- Job: keep coolant out of a robot's base where a flat steel lid with the cable socket closes a window in the casting.
- Window: 44 × 137 mm, corner radius 7.
- Round the window runs a ledge 2.5 mm wide, sunk 1.9 mm below the casting's face. Its outer wall measures 49 × 142 mm, corner radius 9.5.
- The lid is screwed down metal to metal on the casting, with all six screws outside the ledge.
- Nothing rigid comes within 3 mm of the window's edge.
- The lid is opened for repairs. IP67 is the aim.
- One per robot, 2,000 robots a year.

The lid stops on the casting, so the ledge alone decides the squeeze. A 3 mm sheet of soft closed-cell neoprene foam in a 1.9 mm space is pressed by 37%, and the screws cannot crush it further. Foam also needs little force along a window this long, which suits a flat lid with six screws.

The shape is a plain closed ring, cut on a steel-rule die. Outside it measures 48.8 × 141.8 mm, 0.1 mm clear of the ledge's wall all round, so it drops in and is held in place while the lid goes on. The band is 3.2 mm wide: it covers the ledge and reaches 0.8 mm over the window, where nothing is in its way. It needs no screw holes, because the screws lie outside the ledge.

CAD program (CadQuery, mm):

```python
"""Connector gasket."""

import cadquery as cq

GASKET_SHEET = 3
REBATE = 2.5

opening = (-22, 22, 21, 158, 7)


def plate(side, by, thick):
    """A plate with rounded corners, its outline moved inward."""
    u0, u1, v0, v1, r = side
    return (
        cq.Workplane("XY")
        .center((u0 + u1) / 2, (v0 + v1) / 2)
        .rect(u1 - u0 - 2 * by, v1 - v0 - 2 * by)
        .extrude(thick)
        .edges("|Z")
        .fillet(r - by)
    )


result = plate(opening, 0.1 - REBATE, GASKET_SHEET).cut(plate(opening, 0.8, GASKET_SHEET))
```
